A robot's upper arm carries a braided cable trunk, Ø13 mm and slightly soft, down the middle of its flat outer face, which is 34 mm wide where it is narrowest. This part holds the trunk against that face without letting it creep as the arm swings. Two pilot holes for 2.9 mm tapping screws with Ø5.5 heads lie 23 mm apart, one on each side of the trunk. The pull is only a few newtons, from the harness's weight and drag, and the arm works indoors; 100 pieces a year.

The trunk must be gripped, not just guided, so the bow's inside is 12.2 mm high over a 13 mm sleeve: it squeezes the braid by 0.8 mm. Sideways it is 13.4 mm wide and leaves the sleeve free.

The part is printed in PETG, lying on its side. The layers then follow the bow round, and the pull of the screws doesn't try to part them. A wall of 1.8 mm is enough for a few newtons and still gives a little as it is tightened.

The feet are 3 mm thick with Ø3.4 holes, and the whole clamp is 30 mm long, inside the arm's 34 mm flat. Its width of 8 mm spreads the grip along the sleeve. The bow is 17 mm wide outside, which leaves the Ø5.5 screw heads just clear of it.

The part in OpenSCAD (millimetres):

```openscad
// Cable clamp.

$fn = 96;

M3_CLEAR = 3.4;
CLAMP_SCREWS = 23;
CLAMP_FOOT = 3;
TRUNK_D = 13;
SQUEEZE = 0.8;
eps = 0.01;

r = TRUNK_D / 2 + 0.2;
bow = [[0, -r], [0, TRUNK_D - SQUEEZE - r]];

module slot(a, b, width) {
    hull()
        for (p = [a, b])
            translate(p) circle(d = width);
}

module profile() {
    difference() {
        union() {
            translate([-CLAMP_SCREWS / 2 - 3.5, 0])
                square([CLAMP_SCREWS + 7, CLAMP_FOOT]);
            slot(bow[0], bow[1], 2 * r + 3.6);
        }
        slot(bow[0], bow[1], 2 * r);
        translate([-CLAMP_SCREWS, -3 * r])
            square([2 * CLAMP_SCREWS, 3 * r]);
    }
}

difference() {
    translate([0, 0, -4])
        linear_extrude(height = 8)
            profile();
    for (s = [-1, 1])
        translate([s * CLAMP_SCREWS / 2, -eps, 0])
            rotate([-90, 0, 0])
                cylinder(d = M3_CLEAR, h = CLAMP_FOOT + 2 * eps);
}
```
